- At the tail of a racing quadcopter, this piece holds the video antenna's SMA bulkhead socket: 1/4-36 thread, 8 mm nut inside.
- The antenna must point back and 25 to 45° up. In a crash it gets knocked, and the holder should give way and spring back.
- Datum: midway between two upright standoffs, level with the underside of the top plate; Y toward the tail.
- The standoffs are at X ±10.6, 5 mm across and 5.5 over the knurled ends. They hang 30 mm down, and another part takes the lowest 4 mm. There is no room for extra screws.
- The top plate is 2.5 mm thick and reaches back to Y 8.
- Another cable has to leave toward the tail, below the socket.
- The shop's printers run no flexible plastic. 1,200 a year.

A knocked antenna calls for a flexible holder, and flexible plastic can't be printed here. It is therefore injection moulded in TPU, with 1° of draft and a slide for each of the two openings at the back.

Two sleeves, 16.5 mm long, stretch over the standoffs. Their 4.9 mm bores are tight on the 5 mm waist as well as the knurl, so no screw is needed. Lead-ins at both ends start them.

Behind the sleeves is a hollow body, open below and toward the nose, where the antenna's lead comes in. Behind the top plate it rises as a hood, 7.6 mm above the datum. The hood starts at Y 9, 1 mm clear of the plate.

The socket's wall leans forward, so that the antenna points 35° up, in the middle of the allowed range. It is 3 mm thick with a 6.5 mm hole, and the hollow leaves room for the nut. Below it, an oval opening in the upright back wall widens outward and downward to lead the other cable out.

CAD program (build123d, mm):

```python
"""Antenna holder. Origin between the sleeves, under the top plate."""

from math import cos, radians, sin, tan
from build123d import *

TAIL_POST = (10.6, 93.4)
POST_D = 5
DRAFT = 1
SLEEVE_D, SLEEVE_LEAD = 8.8, 0.4
SLEEVE_BORE = POST_D - 0.1  # stretched over the knurl, and tight on the waist too
HOLDER_H = 16.5  # below the top plate
HOOD_H, HOOD_WALL, HOOD_ROOF = 7.6, 2.9, 1.6  # above the top plate's underside
HOOD_FRONT, HOOD_HALF = 9, 13.4  # at its foot: behind the sleeves' axes, clear of the top plate's prongs, and half its width there
BRIM_FRONT, BRIM_HALF = 9.6, 6.2  # the same at its top
HOOD_TAPER = 24  # of each side, toward the tail
SKIRT_HALF = 14  # where the side walls meet the sleeves
KNEE, BACK_WALL = (19, -4), 2.5  # where the socket's wall meets the upright back wall, inside
SMA_D, SMA_WALL = 6.5, 3  # SMA bulkhead socket, 1/4-36, with room for its 8 mm nut
SMA_RISE, SMA_AT = 35, 6  # the antenna points back and up; from the knee along its wall
PORT_W, PORT_H, PORT_Z = 6.5, 7.5, -9.5  # opening in the back wall, at its inner face
PORT_SPREAD, PORT_FALL = 0.4, 1.6  # it flares to each side and downward, to lead a cable out


def both_sides(*places):
    """The places on the right, and their mirror images."""
    return [(side * x, y) for x, y in places for side in ((-1, 1) if x else (1,))]


def whole(half):
    """All corners of a symmetric outline, from those of its right half."""
    return half + [(-x, *rest) for x, *rest in reversed(half) if x]


def outline(corners, radius=0):
    """A polygon with rounded corners; a corner is (x, y) or (x, y, its own radius)."""
    corners = [c for c in corners if c[0] or len(c) == 2 or c[2]]
    if sum(a[0] * b[1] - a[1] * b[0] for a, b in zip(corners, corners[1:] + corners[:1])) < 0:
        corners = corners[::-1]
    points, radii, ends = [Vector(c[:2]) for c in corners], [c[2] if len(c) > 2 else radius for c in corners], []
    for k, (at, r) in enumerate(zip(points, radii)):
        back, on = (points[k - 1] - at).normalized(), (points[(k + 1) % len(points)] - at).normalized()
        half = radians(back.get_angle(on)) / 2
        ends.append((at + back * r / tan(half), at + (back + on).normalized() * (r / sin(half) - r), at + on * r / tan(half)))
    edges = []
    for k, r in enumerate(radii):
        edges.append(Edge.make_line(ends[k - 1][2], ends[k][0]))
        if r:
            edges.append(Edge.make_three_point_arc(*ends[k]))
    return Face(Wire(edges))


def sleeve_bores(places, height):
    """Bores from z = 0 down that stretch over the standoffs, with a lead-in at both ends."""
    r = SLEEVE_BORE / 2
    with BuildPart(mode=Mode.PRIVATE) as bore:
        with BuildSketch(Plane.XZ):
            Polygon((0, -height), (r + SLEEVE_LEAD, -height), (r, SLEEVE_LEAD - height), (r, -SLEEVE_LEAD), (r + SLEEVE_LEAD, 0), (0, 0), align=None)
        revolve(axis=Axis.Z)
    return [Pos(x, y) * bore.part for x, y in places]


KNEE_PLANE = Plane((0, *KNEE), x_dir=(-1, 0, 0), z_dir=(0, cos(radians(SMA_RISE)), sin(radians(SMA_RISE))))
SMA_PLANE = KNEE_PLANE.shift_origin(KNEE_PLANE.from_local_coords((0, SMA_AT, 0)))  # the socket's wall, inside
HOLDER_SLEEVES = both_sides((TAIL_POST[0], 0))


def hood_side(half, *ys):
    """Corners along the hood's right side, which stands half from the middle at HOOD_FRONT."""
    return [(half - (y - HOOD_FRONT) * tan(radians(HOOD_TAPER)), y) for y in ys]


def hood(inside=False):
    """The gable that rises behind the top plate, or the room under it."""
    wall, height = (HOOD_WALL, HOOD_H - HOOD_ROOF) if inside else (0, HOOD_H)
    half, front = (a + (b - a) * height / HOOD_H for a, b in ((HOOD_HALF, BRIM_HALF), (HOOD_FRONT, BRIM_FRONT)))
    back = KNEE[0] + (0 if inside else BACK_WALL)
    with BuildPart(mode=Mode.PRIVATE) as gable:
        foot = outline(whole(hood_side(HOOD_HALF - wall, HOOD_FRONT, back)))
        loft([foot, Plane.XY.offset(height) * outline(whole(hood_side(half - wall, front, back)))], ruled=True)
    return gable.part


def hood_room():
    """The holder's hollow, open below and toward the nose."""
    spread = HOLDER_H * tan(radians(DRAFT))
    plan = outline(whole([(SKIRT_HALF - HOOD_WALL, -spread), *hood_side(HOOD_HALF - HOOD_WALL, HOOD_FRONT, KNEE[0])]))
    mouth = Face(plan.outer_wire().offset_2d(spread, Kind.INTERSECTION))
    with BuildPart(mode=Mode.PRIVATE) as room:
        loft([Pos(0, 0, -HOLDER_H) * mouth, plan], ruled=True)
        add(hood(inside=True))
        split(bisect_by=SMA_PLANE, keep=Keep.BOTTOM)
    return room.part


def port():
    """The funnel through the back wall, which runs past both of its faces."""
    with BuildPart(mode=Mode.PRIVATE) as funnel:
        for depth in (-0.5, 1.5):  # in wall thicknesses
            with BuildSketch(Plane.XZ.offset(-KNEE[0] - depth * BACK_WALL)):
                with Locations((0, PORT_Z - depth * PORT_FALL / 2)):
                    Ellipse(PORT_W / 2 + depth * PORT_SPREAD, (PORT_H + depth * (PORT_FALL + PORT_SPREAD)) / 2)
        loft(ruled=True)
    return funnel.part


gable, room, funnel = hood(), hood_room(), port()
with BuildPart() as piece:
    extrude(outline(whole([(SKIRT_HALF, 0), *hood_side(HOOD_HALF, HOOD_FRONT, KNEE[0] + BACK_WALL)])), -HOLDER_H, taper=DRAFT)
    add(gable)
    split(bisect_by=SMA_PLANE.offset(SMA_WALL), keep=Keep.BOTTOM)
    add(room, mode=Mode.SUBTRACT)
    with Locations(SMA_PLANE):
        Cylinder(SMA_D / 2, 3 * SMA_WALL, mode=Mode.SUBTRACT)
    add(funnel, mode=Mode.SUBTRACT)
    with BuildSketch():
        with Locations(*HOLDER_SLEEVES):
            Circle(SLEEVE_D / 2)
    extrude(amount=-HOLDER_H, taper=DRAFT)
    add(sleeve_bores(HOLDER_SLEEVES, HOLDER_H), mode=Mode.SUBTRACT)

result = piece.part
```
